We need the seal between a pump's oil case and its rear cover. Measure from the centre of the joint. Both faces are 174 mm wide at mid-height and 132 mm high; their sides lean inward by 1.5 degrees above and below, and their corners are R8. The case's opening is 162 x 118 mm, with its corners cut off by 12.4 mm and rounded R4. Four M6 screws pass through at 78 mm to each side and 57.5 mm up and down. The faces are milled, but the cover bows slightly between screws that stand up to 156 mm apart. Warm oil stands inside up to 11 mm above the centre and splashes over the rest, at almost no pressure; outside there is spray water. 5,000 a year.

The joint has few screws and a cover that bows, so the seal must be soft and thick enough to follow it. I use a sheet of cork bonded with nitrile rubber, which stands oil and water, 2 mm thick. A squeeze of a fifth takes up 0.4 mm.

The outline follows the two faces and the opening, which leaves a 6 mm band at mid-height on the sides. The 6.4 mm holes fit closely round the M6 screws, so the screws also hold the gasket in place. The narrowest web, between a screw hole and the cut corner of the opening, is 2.4 mm, still wider than the sheet is thick. With one thickness and no formed features, a steel-rule die cuts it in one stroke.

The model, in FreeCAD:

```python
"""Gasket."""

import math

import FreeCAD as App
import Part
from FreeCAD import Vector

DRAFT = 1.5
FLANGE_W = 174
FLANGE_H = 132
FLANGE_CORNER = 8
ROOM_W = 162
ROOM_H = 118
ROOM_CORNER = 12.4
ROOM_FILLET = 4
REAR_SCREWS = [(x, z) for x in (-78, 78) for z in (-57.5, 57.5)]
GASKET_T = 2
GASKET_HOLE = 6.4


def slope(degrees):
    return math.tan(math.radians(degrees))


def mirrored(half):
    """An outline from its right half."""
    return half + [(-a, b) for a, b in reversed(half)]


def upright_edges(solid):
    """The edges that run through the thickness."""
    return [e for e in solid.Edges if e.BoundBox.ZLength > GASKET_T / 2]


def drafted_section(w, h, corner, draft=DRAFT):
    """A rounded section that is widest at its parting line."""
    top = w / 2 - h / 2 * slope(draft)
    outline = mirrored([(top, -h / 2), (w / 2, 0), (top, h / 2)])
    wire = Part.makePolygon([Vector(x, y, 0) for x, y in outline + outline[:1]])
    solid = Part.Face(wire).extrude(Vector(0, 0, GASKET_T))
    corners = [e for e in upright_edges(solid) if abs(e.CenterOfMass.y) > h / 4]
    return solid.makeFillet(corner, corners)


def opening():
    """The crankcase's rear opening, with its corners left for the screws."""
    solid = Part.makeBox(
        ROOM_W, ROOM_H, GASKET_T, Vector(-ROOM_W / 2, -ROOM_H / 2, 0)
    )
    solid = solid.makeChamfer(ROOM_CORNER, upright_edges(solid))
    return solid.makeFillet(ROOM_FILLET, upright_edges(solid))


room = opening()

holes = [
    Part.makeCylinder(GASKET_HOLE / 2, GASKET_T + 2, Vector(x, z, -1))
    for x, z in REAR_SCREWS
]

gasket = drafted_section(FLANGE_W, FLANGE_H, FLANGE_CORNER).cut(room)
for hole in holes:
    gasket = gasket.cut(hole)

result = gasket
Part.show(result)
```
